Design the body of a pump that works submerged in water-based cleaner. It keeps fluid from the 230 V coils while their field turns a magnet in the fluid. Millimetres from the level shaft axis and the wall between wet front and dry back:

- **Impeller:** 35 across, 2.7 to 16 in front.
- **Rotor:** magnet 13 across; with washer and play it needs 24.5 behind. Fixed shaft, 2.92.
- **Front cover:** at 18, on a 37 x 1.5 O-ring; two 2.9 screws, 50 apart.
- **Stator:** 29 x 16, from 2 to 66 behind, poles 17.5 apart round the rotor. Coils 41.5 x 28.5 overall, later cast in resin.
- **Spout:** M10 x 1, 20 long, 9.5 in front, seated 43 up, tightened to 2.5 N m.
- **Holder:** 35 up, 3.5 screws 10 and 34 behind.
- **Cord gland:** M12 x 1.5, 35 up, 62 behind.
- **Tank:** floor 31 below, walls 51 beside and 88 behind.

20,000 a year.

The wall between coils and fluid must insulate and let the field through, which rules out steel. I mould the body in PBT-GF30 V0: stiff, and slow to burn round live coils.

A blind well holds the rotor, so no shaft seal is needed. Its bore narrows from 14.4 to 14.0 mm by draft, which leaves 0.5 mm round the magnet at the closed end. The 1.2 mm wall makes it 16.8 mm outside, and it fits between the poles. The shaft is moulded into its end.

The impeller's chamber has a 37 mm bore, about 1 mm clear all round. Its 2.5 mm rim seats the O-ring.

The motor case is 60 x 45 mm at its front, with 2 mm walls. It widens by 1 degree a side toward the open back, where the core leaves, the stator enters and the resin is poured.

Tightening the spout loads the two holder bosses with 2,500 / 24 = 104 N each, sideways. At 12.5 mm high and 7.5 mm across the root, that is about 32 N/mm², well within this plastic's strength. The spout's thread is 22 mm deep for a 20 mm fitting.

The model, in FreeCAD:

```python
"""Pump casing. The origin is on the shaft axis, at the wet face of the wall; z points to the front, y up."""

import FreeCAD as App
import Part
from FreeCAD import Vector
from math import atan2, degrees, radians, sqrt, tan

M12_THREAD = 12
SPOUT_THREAD, SPOUT_THREAD_L = 10, 20  # M10 x 1
WALL = 2
ROOT_R = 0.6
DRAFT = 1
FINE_DRAFT = 0.5
CASE_L, CASE_W, CASE_H, CASE_R = 72, 60, 45, 8
CHAMBER_D, CHAMBER_H, CHAMBER_WALL = 37, 18, 2.5
OUTLET_Z, OUTLET_D, OUTLET_TOP = 9.5, 16, 43
HANGER_Z, HANGER_TOP, HANGER_D, HANGER_PILOT = (-10, -34), 35, 7.5, 2.8
EAR_X = 25
EAR_D = 6
EAR_PILOT = 2.3
WELL_D, WELL_WALL, WELL_DEPTH = 14.4, 1.2, 24.5
ROTOR_BORE, SHAFT_PLAY = 3, 0.08  # the rotor is reamed, and the shaft ground to run in it
SHAFT_D = ROTOR_BORE - SHAFT_PLAY
SHAFT_SEAT = 4
SLIP = 0.4
LEG_X = 10.5
STACK = 16
INLET_Z = -62
INLET_D = 18
INLET_TOP = 35
INLET_L = INLET_TOP - CASE_H / 2 + WALL
ORIGIN = Vector(0, 0, 0)
Y = Vector(0, 1, 0)
Z = Vector(0, 0, 1)


def lean(height, angle):
    return height * tan(radians(angle))


def edges_at(part, z):
    return [e for e in part.Edges if abs(e.BoundBox.ZMin - z) + abs(e.BoundBox.ZMax - z) < 0.01]


def drafted(radius, height, draft=DRAFT, base=ORIGIN, axis=Z):
    """A round post or hole that narrows from its base up the axis (height > 0) or down."""
    end = radius - lean(abs(height), draft)
    return Part.makeCone(radius, end, abs(height), base, axis * height)


def case_outline(inset, z):
    """The rounded outline of the motor case at z, its sides inset."""
    radius = CASE_R - inset
    x, y = CASE_W / 2 - CASE_R, CASE_H / 2 - CASE_R
    corners = [(x, y, 0), (-x, y, 90), (-x, -y, 180), (x, -y, 270)]
    arcs = [Part.makeCircle(radius, Vector(cx, cy, z), Z, a, a + 90) for cx, cy, a in corners]
    edges = []
    for i, arc in enumerate(arcs):
        following = arcs[(i + 1) % 4]
        edges += [arc, Part.makeLine(arc.Vertexes[-1].Point, following.Vertexes[0].Point)]
    return Part.Wire(edges)


def case_block(inset, z, length, front_r):
    """The motor case from z backward, its sides inset; it widens toward the back."""
    back = z - length
    outlines = [case_outline(inset + lean(level, DRAFT), level) for level in (back, z)]
    block = Part.makeLoft(outlines, True, True)
    return block.makeFillet(front_r, edges_at(block, z))


def ear():
    """The screw boss on +x with its tie to the axis; all sides lean in by FINE_DRAFT."""
    up = Vector(0, 0, CHAMBER_H)
    inset = lean(CHAMBER_H, FINE_DRAFT)
    radius = EAR_D / 2
    neck = sqrt(radius**2 - WALL**2)  # from the boss's axis to where the tie meets its rim
    centre = Vector(EAR_X, 0, 0)
    corners = [Vector(EAR_X - neck, y, 0) for y in (-WALL, WALL)]

    section = Part.makePolygon([
        Vector(0, -WALL, 0),
        Vector(0, WALL, 0),
        Vector(0, WALL - inset, CHAMBER_H),
        Vector(0, inset - WALL, CHAMBER_H),
        Vector(0, -WALL, 0),
    ])
    tie = Part.Face(section).extrude(Vector(EAR_X - neck, 0, 0))

    # between tie and boss, the draft rounds the inner corners
    joint = Part.Face(Part.makePolygon([corners[0], centre, corners[1], corners[0]])).extrude(up)
    for corner in corners:
        joint = joint.cut(Part.makeCone(0, inset, CHAMBER_H, corner, Z))

    angle = 360 - 2 * degrees(atan2(WALL, neck))
    boss = Part.makeCone(radius, radius - inset, CHAMBER_H, centre, Z, angle)
    boss.rotate(centre, Z, -angle / 2)
    return tie.multiFuse([joint, boss]).removeSplitter()


def leg_rib(x, side):
    """A rib under the front wall, on the +y or -y side."""
    inner, outer = STACK / 2 + SLIP, (CASE_H - WALL) / 2
    outlines = []
    for depth in (0, 10):
        inset = lean(depth, FINE_DRAFT)
        half = 1.4 / 2 - inset
        y1, y2 = side * (inner + inset), side * (outer - inset)
        z = -WALL - depth
        points = [Vector(x - half, y1, z), Vector(x + half, y1, z), Vector(x + half, y2, z), Vector(x - half, y2, z)]
        outlines.append(Part.makePolygon(points + points[:1]))
    return Part.makeLoft(outlines, True, True)


def on_top(z, y):
    return Vector(0, y, z)


EARS = [(-EAR_X, 0), (EAR_X, 0)]
INLET = on_top(INLET_Z, INLET_TOP)
tapped = True

casing = case_block(0, 0, CASE_L, 1)
posts = [drafted(CHAMBER_D / 2 + CHAMBER_WALL + lean(CHAMBER_H, FINE_DRAFT), CHAMBER_H, FINE_DRAFT)]
# screw bosses, tied to the chamber
right_ear = ear()
posts += [right_ear, right_ear.rotated(ORIGIN, Z, 180)]
posts.append(drafted(OUTLET_D / 2, OUTLET_TOP - CHAMBER_D / 4, FINE_DRAFT, on_top(OUTLET_Z, CHAMBER_D / 4), Y))
for z in HANGER_Z:
    posts.append(drafted(HANGER_D / 2, HANGER_TOP - CASE_H / 2, DRAFT, on_top(z, CASE_H / 2), Y))
posts.append(drafted(INLET_D / 2, INLET_TOP - CASE_H / 2, DRAFT, on_top(INLET_Z, CASE_H / 2), Y))
for post in posts:
    casing = casing.fuse(post)
casing = casing.removeSplitter()

casing = casing.cut(case_block(WALL, -WALL, CASE_L, ROOT_R))
inside = [
    drafted(WELL_D / 2 + WELL_WALL, -WELL_DEPTH - WALL, FINE_DRAFT),
    drafted(SHAFT_D / 2 + WALL, -WELL_DEPTH - SHAFT_SEAT - WALL, FINE_DRAFT),
]
# ribs that hold the stator's legs
inside += [leg_rib(x, side) for x in (-LEG_X, LEG_X) for side in (-1, 1)]
for post in inside:
    casing = casing.fuse(post)
casing = casing.removeSplitter()

holes = [drafted(CHAMBER_D / 2, -CHAMBER_H, FINE_DRAFT, Vector(0, 0, CHAMBER_H))]
for x, y in EARS:
    holes.append(drafted(EAR_PILOT / 2, -10, FINE_DRAFT, Vector(x, y, CHAMBER_H)))
for x, y in EARS:  # the bosses are cored from behind
    holes.append(drafted(EAR_PILOT / 2, 8, FINE_DRAFT, Vector(x, y, -WALL)))
holes.append(drafted(WELL_D / 2, -WELL_DEPTH, FINE_DRAFT))
holes.append(Part.makeCylinder(SHAFT_D / 2, WELL_DEPTH + SHAFT_SEAT, ORIGIN, -Z))  # the shaft is moulded in
for z in HANGER_Z:
    holes.append(drafted(HANGER_PILOT / 2, -12, FINE_DRAFT, on_top(z, HANGER_TOP), Y))
# M10 x 1 for the spout
outlet = on_top(OUTLET_Z, OUTLET_TOP)
holes.append(drafted(SPOUT_THREAD / 2 - 0.7, CHAMBER_D / 4 - OUTLET_TOP, FINE_DRAFT, outlet, Y))
if tapped:
    holes.append(Part.makeCylinder(SPOUT_THREAD / 2 - 0.5, OUTLET_TOP - CHAMBER_D / 4, outlet, -Y))
    holes.append(Part.makeCylinder(SPOUT_THREAD / 2, SPOUT_THREAD_L + 2, outlet, -Y))
# M12 x 1.5 for the cord's gland
holes.append(drafted(M12_THREAD / 2 - 1, -INLET_L, FINE_DRAFT, INLET, Y))
if tapped:
    holes.append(Part.makeCylinder(M12_THREAD / 2, INLET_L, INLET, -Y))
for hole in holes:
    casing = casing.cut(hole)

result = casing.removeSplitter()
Part.show(result)
```
